- An eyebrow for a robot's face; its slant must read from 3 m.
- It swings about a fore-and-aft axis, from 11° outer end down to 39° up, at 200°/s.
- Datum: that axis; x outboard, z up.
- Carried by an arm whose flat top lies at z = 10.8, from x = -1 to 17. The arm has two plain holes for M2 screws at x = 3.5 and 12.5, 5.5 mm behind its front end, which lies at y = -49 (y runs to the rear). The screws come from below.
- The brow should hide the arm's front end, with no screw heads on its face.
- The servo stalls at 0.18 N m. M2 screws here are tightened to 0.1 N m.
- Indoors; 10 a year.

To read at 3 m the brow is a plain dark bar, 83 mm long and 19 mm high, or 20.6 mm over the tab's bend, with slanted ends. It is 1.5 mm aluminium, laser cut and painted black.

The face must stay free of screws, so an 18 mm wide tab is bent back from the top edge and lies on the arm. Two M2 threads in the tab take the screws from below; 1.5 mm gives them almost four turns, enough for 0.1 N m. At servo stall they share 0.18 / 0.009 = 20 N each.

The threads are 7.5 mm behind the blade's rear face, which leaves 2 mm between blade and arm. Narrow reliefs beside the tab let it bend without pulling the blade's top edge. The blade runs further outboard than inboard, so the outer tip moves most.

CAD program (build123d, mm):

```python
"""Right brow. The origin lies on the brow's axis; +x is outboard."""

import math
from build123d import *

MEDIUM = 1.5
M2 = 2
RIGHT, LEFT = 1, -1  # as the viewer sees them
BROW_Y = -51
BROW_BLADE = [(-31.4, -8.3), (42.9, 1.7), (51.9, 10.8), (-22.8, 10.8)]
BROW_TAB, BROW_TAB_Z, BROW_SCREWS = (-1, 17), 10.8, [(3.5, 7.5), (12.5, 7.5)]
X = Vector(1, 0, 0)
Y = Vector(0, 1, 0)


def outline(points, mode=Mode.ADD):
    """A polygon in the open sketch; a third number rounds that corner."""
    corners, runs = [Vector(*p[:2]) for p in points], []
    for k, (corner, point) in enumerate(zip(corners, points)):
        back, on = (corners[k - 1] - corner).normalized(), (corners[(k + 1) % len(corners)] - corner).normalized()
        r, half = (*point, 0)[2], math.acos(max(-1, min(1, back.dot(on)))) / 2
        runs.append([corner + back * (r / math.tan(half)), corner + (back + on).normalized() * (r / math.sin(half) - r), corner + on * (r / math.tan(half))] if r else [corner])
    edges = [Edge.make_three_point_arc(*run) for run in runs if len(run) == 3]
    edges += [Edge.make_line(a[-1], b[0]) for a, b in zip(runs, runs[1:] + runs[:1]) if (a[-1] - b[0]).length > 1e-6]
    face = Face(Wire(edges))
    add(face if face.normal_at().Z > 0 else -face, mode=mode)


def drill(places, d, depth):
    """Round holes in the open part, each along the z of its place."""
    with Locations(*places):
        Hole(d / 2, depth)


def fold(wall, a, b, angle, t, radius=None):
    """Bends the sheet along the edge a to b of a wall (sketched on that plane, t thick); the metal runs on to the left of a to b,
    and a positive angle folds it up. Gives the next wall's plane: origin at the middle of the edge, x along it, y away from it."""
    radius = radius or t
    start, end, up = wall.from_local_coords(a), wall.from_local_coords(b), wall.z_dir
    along = (end - start).normalized()
    centre = (start + end) / 2 + up * (t + radius if angle > 0 else -radius)
    hinge = along if angle > 0 else -along
    section = Face(Wire.make_polygon([start, end, end + up * t, start + up * t]))
    add(Solid.revolve(section, abs(angle), Axis(centre, hinge)))
    swing = lambda v: v.rotate(Axis((0, 0, 0), hinge), abs(angle))
    return Plane(centre + swing((start + end) / 2 - centre), x_dir=along, z_dir=swing(up))


def flange(wall, a, b, angle, t, length, corner=2):
    """A fold with a plain flange of that flat length."""
    plane, half = fold(wall, a, b, angle, t), math.dist(a, b) / 2
    with BuildSketch(plane) as leaf:
        outline([(-half, 0), (half, 0), (half, length, corner), (-half, length, corner)])
    extrude(leaf.sketch, amount=t)
    return plane


BROW_TAB_SCREWS = [(x, BROW_Y + y) for x, y in BROW_SCREWS]
side = RIGHT

blade, (first, last), neck = Plane((0, BROW_Y, 0), x_dir=X, z_dir=-Y), BROW_TAB, BROW_TAB_Z - MEDIUM
with BuildPart() as brow:
    with BuildSketch(blade):
        outline([(*p, 0.3) for p in BROW_BLADE])
        with Locations(((first + last) / 2, neck)):  # reliefs beside the tab
            Rectangle(last - first + 0.8, 2 * MEDIUM, align=(Align.CENTER, Align.MIN), mode=Mode.SUBTRACT)
    extrude(amount=MEDIUM)
    flange(blade, (first, neck), (last, neck), -90, MEDIUM, BROW_SCREWS[0][1] + 2.5)
    drill([Pos(*p, BROW_TAB_Z) for p in BROW_TAB_SCREWS], M2, 2 * MEDIUM)
    if side == LEFT:
        mirror(about=Plane.YZ, mode=Mode.REPLACE)

result = brow.part
```
